Three circuit boards must hang under a test rover's deck, in a tray that also carries the power tray and battery below it, some 1.3 kg. From the tray's centre, M3 screws come down from the deck at x −65, 0 and 65, y ±78.5, and the lower tray's come up at x ±33, y ±78.5, entering by 5 mm. The side walls stand at y ±84. The boards are 1.6 mm thick, on M2.5 screws: a controller of 108 x 54 centred at (−16, −37), screws ±49 and ±21; a radio board of 62 x 54 at (38, 37), screws ±25 and ±21; and a computer of 75 x 36 at (−45, 42), screws ±30 and ±14. The computer's top face must lie 9.4 mm below the deck, to meet a heat block. Leads reach controller and computer from the −x end. Six a year.

The computer's height is the critical size, because it decides how well the heat block's pad is squeezed. I mill the tray from one piece of 6061, so board seats and deck face are cut to each other: 16 mm high, with seats 5 mm up, puts a 1.6 mm board's face 9.4 mm below the deck.

The floor is 2 mm and the walls 2.5 mm. Twelve bosses of 7 mm carry the boards and leave 3 mm under them for solder tails. Their M2.5 threads go right through.

Ten ears reach y ±83, 1 mm short of the walls. Six are tapped from above and four from below, at different places, so two 8 mm drillings never meet in the 16 mm height. The −x end is open over 137 mm and down to the floor, so that plugs and fingers reach both boards' sockets.

The model, in CadQuery:

```python
"""Avionics tray."""

import cadquery as cq

PITCH = {2: 0.4, 2.5: 0.45, 3: 0.5, 4: 0.7}
TAP_DEPTH = 7  # blind M3 threads
TRAY_L, TRAY_W, TRAY_WALL, TRAY_FLOOR, TRAY_R = 158, 148, 2.5, 2, 6.5
EAR_Y, EAR_TIP, MAIN_EARS, MID_EARS = 78.5, 83, (-65, 0, 65), (-33, 33)
BOSS_D = 7
BOSS_TOP = 5
MOUTH_W = 137
AVIONICS_H = 16
BRAIN = (-16, -37), (108, 54), (49, 21)
TELECOM = (38, 37), (62, 54), (25, 21)
COMPUTER = (-45, 42), (75, 36), (30, 14)


def four(dx, dy, about=(0, 0)):
    return [(about[0] + i * dx, about[1] + j * dy) for i in (-1, 1) for j in (-1, 1)]


def ears(xs):
    return [(x, s * EAR_Y) for x in xs for s in (-1, 1)]


def bore(body, points, z, d, depth, way=1):
    """Holes from the level z, going in from above (1) or from below (-1)."""
    level = cq.Workplane("XY", origin=(0, 0, z))
    return body.copyWorkplane(level).pushPoints(points).circle(d / 2).cutBlind(-way * depth)


def tap_drill(d, depth):
    """Diameter and depth of the core hole under a blind thread."""
    return round(d - PITCH[d], 2), depth + 2 * PITCH[d]


def tapped(body, points, z, d, depth, way=1):
    body = bore(body, points, z, d, depth, way)
    return bore(body, points, z, *tap_drill(d, depth), way)


AVIONICS_BOSSES = [p for at, _, half in (BRAIN, TELECOM, COMPUTER) for p in four(*half, at)]


def tray_blank(height, ear_xs=MAIN_EARS + MID_EARS):
    half = [(-TRAY_L / 2, TRAY_W / 2)]
    for x in sorted(ear_xs):
        half += [(x - 8, TRAY_W / 2), (x - 3.5, EAR_TIP), (x + 3.5, EAR_TIP), (x + 8, TRAY_W / 2)]
    half.append((TRAY_L / 2, TRAY_W / 2))
    return (
        cq.Workplane("XY")
        .polyline(half + [(x, -y) for x, y in half[::-1]])
        .close()
        .extrude(height)
        # feet of the ears
        .edges("|Z and (not (<X or >X or <Y or >Y))")
        .fillet(4.5)
        # tips of the ears and corners of the tray
        .edges("|Z and (<X or >X or <Y or >Y)")
        .fillet(3)
    )


def rounded_block(length, width, height, radius, at=(0, 0)):
    """A block with rounded corners that stands on the tray floor."""
    return (
        cq.Workplane("XY", origin=(at[0], at[1], TRAY_FLOOR))
        .box(length, width, height, centered=(True, True, False))
        .edges("|Z")
        .fillet(radius)
    )


def tray_mouth(width, height, end=-1):
    """The gap in an end wall that boards or leads pass through."""
    return rounded_block(28, width, height, 6.5, (end * (TRAY_L / 2 - 1), 0))


room = rounded_block(TRAY_L - 2 * TRAY_WALL, TRAY_W - 2 * TRAY_WALL, AVIONICS_H, TRAY_R)
bosses = (
    cq.Workplane("XY", origin=(0, 0, TRAY_FLOOR))
    .pushPoints(AVIONICS_BOSSES)
    .circle(BOSS_D / 2)
    .extrude(BOSS_TOP - TRAY_FLOOR)
)

tray = tray_blank(AVIONICS_H).cut(room).cut(tray_mouth(MOUTH_W, AVIONICS_H)).union(bosses)
tray = bore(tray, AVIONICS_BOSSES, BOSS_TOP, 2.5, BOSS_TOP)
tray = tapped(tray, ears(MAIN_EARS), AVIONICS_H, 3, TAP_DEPTH)
tray = tapped(tray, ears(MID_EARS), 0, 3, TAP_DEPTH, -1)

result = tray
```
